This is the front panel of a four-burner griddle cart, between the cabinet doors and the cooking surface. 20,000 a year.

Datum: cart centre line, floor, and front faces of the front legs.
- Legs: 405 to 455 out, top at 786. M6 nuts in their outer sides, 12.5 back, at 658 and 768; their flanges stand 1.5 proud.
- Shelf brackets: M6 screws through the panel's sides, 10 back, at 808 and 847.
- Gas taps behind the panel: 8 mm spindles at ±90 and ±270, height 795, each with two M4 screws 33 apart in a level line.
- A drip ledge is welded on top, its underside at 881.
- Doors end at 630.
- The cabinet roof has an upturned lip 25 back, from 635 to 657.

People lean on the lower edge with 100 N. It is warm, greasy and rained on.

The panel must hold four taps, wrap round the legs and resist a lean at its lower edge. I use one blank of 1 mm DC01, pierced and folded, then powder coated after welding.

It is 915 mm wide, so that its sides pass just outside the legs' nuts, and its front face stands 3 mm ahead of the legs. The side and top returns are 29 mm deep. The sides take the leg and bracket screws in 7.5 mm holes, which absorb scatter from welds and bends; the top carries the ledge.

The lower edge would be weak if left free. A 27 mm flange stiffens it, at a height of 640 mm, and stops 17 mm short of each leg. Its edge ends 1 mm in front of the roof's lip, so a hard lean closes that gap and the lip then backs the panel.

Each spindle has a 12 mm hole, with 4.5 mm holes for the tap's screws.

The model, in CadQuery:

```python
"""Control panel. Its bottom flange reaches to 1 mm from the roof's lip, which backs it when someone leans on the panel.

The origin is on the floor at the middle of the cart: the front legs' front faces are at y = -256, and +y points to the rear.
"""

import cadquery as cq

T = 1
FLANGE = 25
CLEAR = {4: 4.5, 5: 5.5, 6: 6.6}  # clearance holes by thread
LOOSE = {5: 6.5, 6: 7.5}  # those that take up the scatter of bends and welds
NUT_HEAD = {4: 1, 5: 1, 6: 1.5}
LEG_D = 25
CART_X, CART_Y = 455, 256  # half sizes over the legs
LEG_Y = CART_Y - LEG_D / 2
FRONT_BOLT_Z = (658, 768)
BODY_X, BODY_Y, RETURN = CART_X + NUT_HEAD[6] + T, 259, 29
BODY_TOP = 882
FASCIA_Z = 637
SILL_X, SILL_Z, SILL_W = 388, 640, 27  # the control panel's bottom flange, between the legs
KNOB_X, KNOB_Z = (-270, -90, 90, 270), 795
SPINDLE_D = 8
VALVE_SCREWS = 33
BRACKET_SCREW = (246, (808, 847))
SIDES = (-1, 1)

KNOBS = [(x, KNOB_Z) for x in KNOB_X]
BEZEL_SCREWS = [(x + s * VALVE_SCREWS / 2, z) for x, z in KNOBS for s in SIDES]
BODY_BOLTS = [(-LEG_Y, z) for z in FRONT_BOLT_Z]
BRACKET_SCREWS = [(-BRACKET_SCREW[0], z) for z in BRACKET_SCREW[1]]


def block(x, y, z):
    """A box that spans the ranges x, y and z."""
    return cq.Workplane("XY", origin=(x[0], y[0], z[0])).box(x[1] - x[0], y[1] - y[0], z[1] - z[0], centered=False)


def bent(outer, inner, bends):
    """Sheet metal between two blocks, with the bends rounded at T inside and 2 T outside."""
    return block(*outer).edges(bends).fillet(2 * T).cut(block(*inner).edges(bends).fillet(T))


top = BODY_TOP - T
depth, inner_depth = (-BODY_Y, RETURN - BODY_Y), (T - BODY_Y, RETURN - BODY_Y)

# front with its side flanges
side_z = (FASCIA_Z, top - 2 * T)
panel = bent(
    ((-BODY_X, BODY_X), depth, side_z),
    ((T - BODY_X, BODY_X - T), inner_depth, side_z),
    "|Z and <Y",
)

# top flange, clear of the side bends
top_x = (2 * T - BODY_X, BODY_X - 2 * T)
panel = panel.union(
    bent(
        (top_x, depth, (FASCIA_Z, top)),
        (top_x, inner_depth, (FASCIA_Z, top - T)),
        "|X and <Y and >Z",
    )
)

# bottom flange, with a relief at each end
panel = panel.cut(
    block((-SILL_X - 1.5 * T, SILL_X + 1.5 * T), (-BODY_Y, -CART_Y), (FASCIA_Z, SILL_Z + 3 * T))
)
sill_x = (-SILL_X, SILL_X)
panel = panel.union(
    bent(
        (sill_x, (-BODY_Y, SILL_W - BODY_Y), (SILL_Z, SILL_Z + FLANGE)),
        (sill_x, (T - BODY_Y, SILL_W - BODY_Y), (SILL_Z + T, SILL_Z + FLANGE)),
        "|X and <Y and <Z",
    )
)

# holes for the taps' spindles and screws
front = cq.Workplane("XZ", origin=(0, -BODY_Y, 0))
panel = panel.cut(front.pushPoints(KNOBS).circle((SPINDLE_D + 4) / 2).extrude(5, both=True))
panel = panel.cut(front.pushPoints(BEZEL_SCREWS).circle(CLEAR[4] / 2).extrude(5, both=True))

# holes through both side flanges
panel = panel.cut(
    cq.Workplane("YZ")
    .pushPoints(BODY_BOLTS + BRACKET_SCREWS)
    .circle(LOOSE[6] / 2)
    .extrude(BODY_X + 5, both=True)
)

result = panel
```
